This part shows a pool robot's status light at its left front corner, as a row of marks that ends in a longer one. It takes the upper 9 mm of a window in a shell 2.5 mm thick; the window follows a corner of about 52 mm radius, an arc of 82 mm, and then runs 83 mm straight back. Behind the window, 2.7 mm under the shell's skin, lies a tinted pane 2.3 mm thick, whose top edge is 2.5 mm below the window's upper edge and which ends 48 mm behind the corner; the deck's underside is 1.5 mm above that upper edge. A potted lamp, 30 × 9 × 6 mm, sits inside with its centre 70 mm behind the corner. There is no load beyond handling, but there is pool water to 3 m and sun. Make 20,000 a year.

Clear blue polycarbonate guides the light and takes knocks at a corner. One injection moulding carries all the marks, so nobody has to place them singly.

A spine 1.85 mm thick and about 3.7 mm high runs in the space above the pane's top edge, partly hidden by the shell's rim. From it seven slanted dashes, 7.6 mm wide at 11.8 mm pitch, and one 60 mm bar reach forward into the window. They end 0.5 mm under the shell's skin, so the shell takes the scrapes. They are about 7.7 mm high, which leaves play in the 9 mm they are given.

Behind the bar, where the pane has ended, a plate 35 mm long gives the 30 mm lamp a face to be bonded to.

The piece wraps nearly a right angle. It is therefore drawn slantwise, 60° outward from straight ahead, and the dashes narrow outward by 2° a side in that direction, so that a plain two-part mould releases them all.

CAD program (CadQuery, mm):

```python
"""Left light strip, drawn in its place on the robot: the front looks to -x, the left side is -y, z is up. The corner runs into the straight side at x = -109."""

import math
import cadquery as cq

WALL = 2.5
DECK, RAKE, BOW = 176, 0.07, 900             # the deck's height at x = 0, its fall to the rear, the radius of nose and tail
SHELL_ROWS = [(96, -202, 213, 136, 46, 58), (116, -201, 212.5, 135.7, 46, 58), (126, -194, 212.3, 135.5, 47, 58), (144, -179, 212, 135.2, 49, 58),
              (150, -174.5, 211.8, 135, 50, 58), (163, -167.5, 211, 133.3, 52, 58), (172, -162.5, 208.5, 130.4, 53, 57), (176, -160, 205, 128.4, 53, 56)]
WINDOW_HIGH = 172
STRIP_LOW = 163
VISOR_DEPTH = 2.7
VISOR_HIGH = 169.5
DASHES, DASH_FIRST, DASH_PITCH, DASH_W, DASH_LEAN, STRIP_PULL = 7, 20, 11.8, 7.6, 2.6, 60


def tan(degrees):
    return math.tan(math.radians(degrees))


def polar(radius, degrees, centre=(0, 0)):
    return centre[0] + radius * math.cos(math.radians(degrees)), centre[1] + radius * math.sin(math.radians(degrees))


def deck_z(x, level=DECK):
    """Height at x of a plane that lies parallel to the deck."""
    return level - RAKE * x


def ring(level, x0, x1, half, r0, r1):
    """An outline seen from above: front and rear bowed, sides straight, corners round. It lies at `level` at x = 0 and falls by `RAKE`."""
    cos = 1 / math.hypot(1, RAKE)
    plane = cq.Plane((0, 0, level), (1, 0, -RAKE), (RAKE, 0, 1))
    nose, tail = x0 / cos, x1 / cos
    corners = []
    for tip, r, way in ((nose, r0, 1), (tail, r1, -1)):
        spread = math.asin((half - r) / (BOW - r))
        cx = tip + way * (BOW - (BOW - r) * math.cos(spread))
        corners.append([(cx - way * r * math.cos(turn), half - r + r * math.sin(turn))
                        for turn in (spread, spread / 2 + math.pi / 4, math.pi / 2)])
    (f0, f1, f2), (b0, b1, b2) = corners
    (g0, g1, g2), (c0, c1, c2) = [[(x, -y) for x, y in corner] for corner in corners]
    return (
        cq.Workplane(plane)
        .moveTo(*g0)
        .threePointArc((nose, 0), f0)
        .threePointArc(f1, f2)
        .lineTo(*b2)
        .threePointArc(b1, b0)
        .threePointArc((tail, 0), c0)
        .threePointArc(c1, c2)
        .lineTo(*g2)
        .threePointArc(g1, g0)
        .close()
        .val()
    )


def between(rows, at):
    """The row at `at`, on curves that pass through all rows and never overshoot them."""
    keys = [r[0] for r in rows]
    rates = [[(v - u) / (k1 - k0) for u, v in zip(a, b)] for a, b, k0, k1 in zip(rows, rows[1:], keys, keys[1:])]
    slopes = [rates[0], *([2 * p * q / (p + q) if p * q > 0 else 0 for p, q in zip(a, b)] for a, b in zip(rates, rates[1:])), rates[-1]]
    k = min(max(sum(key <= at for key in keys) - 1, 0), len(rows) - 2)
    h = keys[k + 1] - keys[k]
    t = (at - keys[k]) / h
    return [(1 + 2 * t) * (1 - t) ** 2 * a + t * (1 - t) ** 2 * h * p + t * t * (3 - 2 * t) * b + t * t * (t - 1) * h * q
            for a, b, p, q in zip(rows[k], rows[k + 1], slopes[k], slopes[k + 1])]


def shell_row(level, depth=0.0):
    """The body shell's outline at a level, `depth` under its skin."""
    row, low, high = (between(SHELL_ROWS, min(level + d, DECK)) for d in (0, -3, 3))
    x0, x1, half = (depth * math.hypot(1, min(abs(high[i] - low[i]) / 6, 0.8)) for i in (1, 2, 3))
    return level, row[1] + x0, row[2] - x1, row[3] - half, row[4] - half, row[5] - half


def loft(wires, ruled=False):
    return cq.Workplane(obj=cq.Solid.makeLoft(wires, ruled))


def shell_body(depth=0.0):
    return loft([ring(*shell_row(level, depth)) for level in range(SHELL_ROWS[0][0], DECK + 1, 5)])


def shell_band(outer, inner, low, high):
    """What lies between two depths under the shell's skin, from one level to another."""
    return shell_body(outer).intersect(layer(low, high)).cut(shell_body(inner))


def layer(low, high):
    """All that lies between two levels parallel to the deck."""
    return (
        cq.Workplane("XZ", origin=(0, 200, 0))
        .polyline([(-260, deck_z(-260, low)), (260, deck_z(260, low)), (260, deck_z(260, high)), (-260, deck_z(-260, high))])
        .close()
        .extrude(400)
    )


def strip_tooth(start, end, low, high, lean=DASH_LEAN, draft=2):
    """A slanted block through the left front corner, between two lengths along the skin; it narrows outward along the strip's pull."""
    _, nose, _, half, r, _ = shell_row(167.5)
    centre = (nose + BOW - math.sqrt((BOW - r) ** 2 - (half - r) ** 2), r - half)

    def corner(s):
        x, y = polar(r, 180 + min(math.degrees(s / r), 90), centre)
        x += max(s - r * math.pi / 2, 0)
        return cq.Vector(x, y, deck_z(x, low))

    first, last, way, up = corner(start), corner(end), cq.Vector(*polar(1, 180 + STRIP_PULL)), cq.Vector(0, 0, 1)
    along = (last - first).normalized()
    rise = up * (high - low) + along * lean
    corners = ((first, along + up), (last, up - along), (last + rise, along * -1 - up), (first + rise, along - up))
    return loft([cq.Wire.makePolygon([point + way * out + inward * (out * tan(draft)) for point, inward in corners], close=True)
                 for out in (-9, 6)], ruled=True)


def make_light_strip():
    """The left light guide: seven dashes and a bar on a spine whose upper third the shell's rim hides; the lamp sits behind the bar."""
    low, high, bar = STRIP_LOW + 0.55, WINDOW_HIGH - 0.8, DASH_FIRST + DASHES * DASH_PITCH
    foot, top = VISOR_HIGH + 0.15, DECK - WALL - 0.2

    def bevel(level, step):
        return loft([ring(*shell_row(level - step, 2)), ring(*shell_row(level + 3 * step, 5))], ruled=True)

    behind = shell_band(WALL + 0.05, VISOR_DEPTH + 1.7, low - 5, top)
    corner = cq.Workplane("XY").box(160, 62.5, 50, centered=False).translate((-200, -150, 150))
    strip = (
        behind.intersect(layer(foot, top))
        .intersect(corner)
        .cut(bevel(foot, 0.15))
        .cut(bevel(top, -0.15))
    )
    strip = strip.union(behind.intersect(strip_tooth(bar + 33, bar + 68, low - 3.5, top - 0.7, 0, -3)))

    face = shell_band(0.5, VISOR_DEPTH - 0.07, low - 1, high + 1)
    for i in range(DASHES):
        s = DASH_FIRST + i * DASH_PITCH
        strip = strip.union(face.intersect(strip_tooth(s, s + DASH_W, low, high)))
    return strip.union(face.intersect(strip_tooth(bar, bar + 60, low, high, 3.4, 3)))


result = make_light_strip()
```
